One side of a square collar, towed round a mooring rope in sea water, carries the cylinder that shuts the collar. Measure x across from the rope's centre plane, y along the rope and radius from its axis. End plates meet the wall at y = 25 and 415, each with M8 screws reaching in 23 mm at x = ±50, radii 165 and 186, and 6 mm dowels at x = ±63, radius 163. Brackets bolt to the side at x = −72 at the same two radii, at y = 70, 185, 223 and 370. 6 mm dowels at y = 55 and 385, radii 163 and 192, locate the two hinge brackets, and 8 mm dowels at y = 204, radii 166 and 189, the middle one. The outer face, at radius 200, takes a cylinder mount (x −11 to 66, y 150 to 266, four M8) pushed toward +x with 3.1 kN at y = 171 and radius 239, and a camera arm's foot (42 wide, y 276 to 365, four M6) with a moment of 163 N·m. An M5 screw from inside, at x = 62, y = 160, holds a cable clip, and an anode's M4 screw needs a hole at x = 0, y = 320. Weight in water matters; we need four a year.

Acetal is light in water and doesn't corrode, and at four a year it is milled from plate, inside first. The blank is 144 × 390 × 44 mm, hollowed to a channel with an 8 mm web and 8 mm flanges.

M8 threads cut in acetal creep under lasting load. Eight 12 mm holes, 37 deep, therefore take metal cross nuts, and solid blocks remain round them. Dowel seats are 0.1 mm tight, so dowels and not screws locate the neighbours.

Under the cylinder mount the wall stays solid from y = 150 to 248, apart from one pocket. Two full-depth ribs, 10 mm thick, stand under the ends of the foot and carry its moment to the flanges.

Mount and foot sit in recesses 1.5 mm deep. The mount's thrust bears on a straight edge from y = 158 to 258, but it acts at y = 171, only 13 mm from the front end. Alone, about 3 × 13 = 39 mm of the edge would carry it, with a peak of 2 × 3,100 / (39 × 1.5) = 106 MPa, and acetal yields at about 65. With all the mount's screws 0.5 mm free in 9 mm holes, the edge would give way there before they caught it. The two holes at y = 160 are therefore 8.4 mm, which leaves their screws 0.2 mm free, as the mount is in its recess, so that they bear as soon as the edge does. Even if these two take the whole thrust, on the first 12 mm of depth that is 3,100 / (2 × 8 × 12) = 16 MPa, which acetal stands. Pocket corners have an 11 mm radius for a stout cutter.

CAD program (CadQuery, mm):

```python
"""Anchor wall."""

import math
import cadquery as cq

PITCH = {3: 0.5, 4: 0.7, 5: 0.8, 6: 1.0, 8: 1.25, 10: 1.5}
CLEAR = {3: 3.2, 4: 4.5, 5: 5.5, 6: 6.6, 8: 9.0, 10: 11.0}
END_PLAY = 0.5
COLLAR_R = 200  # to the outer flats
COLLAR_L = 440
FLAT_HALF = 72  # half the width of a flat, and of a wall
PLATE_T = 25
PLATE_EDGE = 1
POCKET_TO = 156
SCREW_ACROSS, SCREW_RADIALS = 50, (165, 186)
COUNTERBORE_DEEP = 10
FRAME_SCREW_L = 40
DOWEL_D = 6
DOWEL_DEEP = 10
DOWEL_FIT = 0.1
PLATE_DOWEL_ACROSS, PLATE_DOWEL_RADIAL = 63, 163
HINGE_DOWEL_Y, HINGE_DOWEL_RADIALS = 55, (163, 192)
BRACKET_DOWEL_D = 8
BRACKET_DOWEL_DEEP = 20
BRACKET_DOWEL_RADIALS = (166, 189)
WALL_T = COLLAR_R - POCKET_TO
WEB_T, FLANGE_T, THROAT_HALF, BAY_R = 8, 8, 36, 11
BARREL_D = 12
BARREL_L = 37
FRAME_BARREL_Y, HINGE_BARREL_Y = 42, 70
BARREL_LAND = 14  # acetal left beside a barrel nut's axis
ANCHOR_RIB = (150, 248)
ANCHOR_RIB_POCKET = (170, 228)
RIB_POCKET_REACH = 26
FOOT_RIBS = ((279, 289), (356, 366))  # full-depth ribs take the camera arm's moment to the flanges
WALL_CORE_D, WALL_CORE_Y = 20, 374  # beside the rear throat
ANCHOR_WALL_CLIP = (62, 160)
CLIP_SCREW_D = 5
CLIP_SCREW_L = 12
RECESS_DEEP, RECESS_PLAY = 1.5, 0.2
RECESS_R = COLLAR_R - RECESS_DEEP
CAN_Y = COLLAR_L - PLATE_T
BASE_T = 6
HUB_Y = 204
HUB_BOLT_HALF = 19
ANCHOR_XS = (-11, 66)
ANCHOR_YS = (150, 266)
ANCHOR_CORNER_R = 8
ANCHOR_SCREWS = ((-2, 160), (42, 160), (-2, 238), (20, 238))
THRUST_HOLE_D = 8.4  # the front two are as free as the mount in its recess, so that their screws share the cylinder's thrust
FOOT_ANODE_AT = (0, 320)
RISE = 25
COS, SIN = math.cos(math.radians(RISE)), math.sin(math.radians(RISE))
TUBE_ROOT = (354, 223)  # y and radial of the tube's axis
FOOT_W = 42
FOOT_FROM = 276
FOOT_SCREW_YS, FOOT_SCREW_HALF = (298, 348), 12


def panel(xs, ys, r, z, depth):
    """A block with rounded corners that stands on z."""
    return (
        cq.Workplane("XY", origin=((xs[0] + xs[1]) / 2, (ys[0] + ys[1]) / 2, z))
        .rect(xs[1] - xs[0], ys[1] - ys[0])
        .extrude(depth)
        .edges("|Z")
        .fillet(r)
    )


def pins(plane, points, d, depth):
    """Cylinders that stand on a workplane, to cut holes with."""
    return plane.pushPoints(points).circle(d / 2).extrude(depth)


FOOT_HEEL = (RECESS_R - TUBE_ROOT[1]) / COS  # where the tube's shoulder meets the wall
FOOT_TO = TUBE_ROOT[0] - FOOT_HEEL * SIN
FOOT_SCREWS = [(x, y) for x in (-FOOT_SCREW_HALF, FOOT_SCREW_HALF) for y in FOOT_SCREW_YS]
HUB_BARREL_YS = (HUB_Y - HUB_BOLT_HALF, HUB_Y + HUB_BOLT_HALF)
HINGE_BARREL_YS = (HINGE_BARREL_Y, COLLAR_L - HINGE_BARREL_Y)
BRACKET_YS = HINGE_BARREL_YS + HUB_BARREL_YS
FRAME_BARRELS = [(x, y) for x in (-SCREW_ACROSS, SCREW_ACROSS) for y in (FRAME_BARREL_Y, COLLAR_L - FRAME_BARREL_Y)]

wall = (
    cq.Workplane("XY", origin=(0, COLLAR_L / 2, POCKET_TO))
    .box(2 * FLAT_HALF, COLLAR_L - 2 * PLATE_T, WALL_T, centered=(True, True, False))
    .faces(">Z")
    .edges("|Y")
    .chamfer(PLATE_EDGE)
)

# The channel: a throat that runs out past each end, and bays between the ribs
wide, narrow, run_out = FLAT_HALF - FLANGE_T, THROAT_HALF, 2 * BAY_R
(toe, behind_toe), (heel, behind_heel) = FOOT_RIBS
bay_deep = WALL_T - WEB_T
hinge_step = HINGE_BARREL_Y + BARREL_LAND
frame_step = FRAME_BARREL_Y + 4 + BARREL_LAND
throat = (
    cq.Workplane("XY", origin=(0, 0, POCKET_TO))
    .polyline([
        (narrow, PLATE_T - run_out),
        (narrow, frame_step),
        (wide, frame_step),
        (wide, ANCHOR_RIB[0]),
        (-wide, ANCHOR_RIB[0]),
        (-wide, hinge_step),
        (-narrow, hinge_step),
        (-narrow, PLATE_T - run_out),
    ])
    .close()
    .extrude(bay_deep)
)
throat = (
    throat.edges("|Z")
    .filter(lambda e: abs(e.Center().x) < narrow + 1 and e.Center().y > PLATE_T)
    .fillet(4)
)
throat = throat.edges("|Z and (<X or >X)").fillet(BAY_R)
wall = wall.cut(throat)
for xs, ys in (
    ((-wide, wide), (behind_toe, heel)),
    ((-narrow, narrow), (behind_heel, CAN_Y + run_out)),
    ((-RIB_POCKET_REACH, wide), ANCHOR_RIB_POCKET),
    ((-wide, wide), (ANCHOR_RIB[1], toe)),
):
    wall = wall.cut(panel(xs, ys, BAY_R, POCKET_TO, bay_deep))

# Recesses for the camera arm's foot and the anchor
foot_xs = (-FOOT_W / 2 - RECESS_PLAY, FOOT_W / 2 + RECESS_PLAY)
anchor_xs, anchor_ys = [(a - RECESS_PLAY, b + RECESS_PLAY) for a, b in (ANCHOR_XS, ANCHOR_YS)]
wall = wall.cut(panel(foot_xs, (FOOT_FROM - 4, FOOT_TO + 4), 4, RECESS_R, RECESS_DEEP))
wall = wall.cut(panel(anchor_xs, anchor_ys, ANCHOR_CORNER_R, RECESS_R, RECESS_DEEP))

# Barrel nuts, screw holes, core and clip tap, from the inside
barrels = FRAME_BARRELS + [(-SCREW_ACROSS, y) for y in BRACKET_YS]
clip_pitch = PITCH[CLIP_SCREW_D]
for points, d, depth in (
    (barrels, BARREL_D, BARREL_L),
    (FOOT_SCREWS, CLEAR[6], WALL_T),
    ([FOOT_ANODE_AT], CLEAR[4], WALL_T),
    (ANCHOR_SCREWS[:2], THRUST_HOLE_D, WALL_T),
    (ANCHOR_SCREWS[2:], CLEAR[8], WALL_T),
    ([(SCREW_ACROSS, WALL_CORE_Y)], WALL_CORE_D, bay_deep),
    ([ANCHOR_WALL_CLIP], CLIP_SCREW_D, CLIP_SCREW_L),
    ([ANCHOR_WALL_CLIP], CLIP_SCREW_D - clip_pitch, CLIP_SCREW_L + 3 * clip_pitch),
):
    wall = wall.cut(pins(cq.Workplane("XY", origin=(0, 0, POCKET_TO)), points, d, depth))

# The holes in the wall's ends
reach = COUNTERBORE_DEEP + FRAME_SCREW_L - PLATE_T
end_screws = [(x, r) for x in (-SCREW_ACROSS, SCREW_ACROSS) for r in SCREW_RADIALS]
end_dowels = [(s * PLATE_DOWEL_ACROSS, PLATE_DOWEL_RADIAL) for s in (1, -1)]
for y, way in ((PLATE_T, -1), (CAN_Y, 1)):
    end = cq.Workplane("XZ", origin=(0, y, 0))
    wall = wall.cut(pins(end, end_screws, CLEAR[8], way * reach))
    wall = wall.cut(pins(end, end_dowels, DOWEL_D - DOWEL_FIT, way * DOWEL_DEEP))

# The holes in the hinge side
hinge_side = cq.Workplane("YZ", origin=(-FLAT_HALF, 0, 0))
for y in BRACKET_YS:
    # the rear ones end short of the throat's corner
    depth = FRAME_SCREW_L - BASE_T + END_PLAY if y > behind_heel else FRAME_SCREW_L
    wall = wall.cut(pins(hinge_side, [(y, r) for r in SCREW_RADIALS], CLEAR[8], depth))
hinge_dowels = [(y, r) for y in (HINGE_DOWEL_Y, COLLAR_L - HINGE_DOWEL_Y) for r in HINGE_DOWEL_RADIALS]
bracket_dowels = [(HUB_Y, r) for r in BRACKET_DOWEL_RADIALS]
wall = wall.cut(pins(hinge_side, hinge_dowels, DOWEL_D - DOWEL_FIT, DOWEL_DEEP))
wall = wall.cut(pins(hinge_side, bracket_dowels, BRACKET_DOWEL_D - DOWEL_FIT, BRACKET_DOWEL_DEEP))

result = wall
```
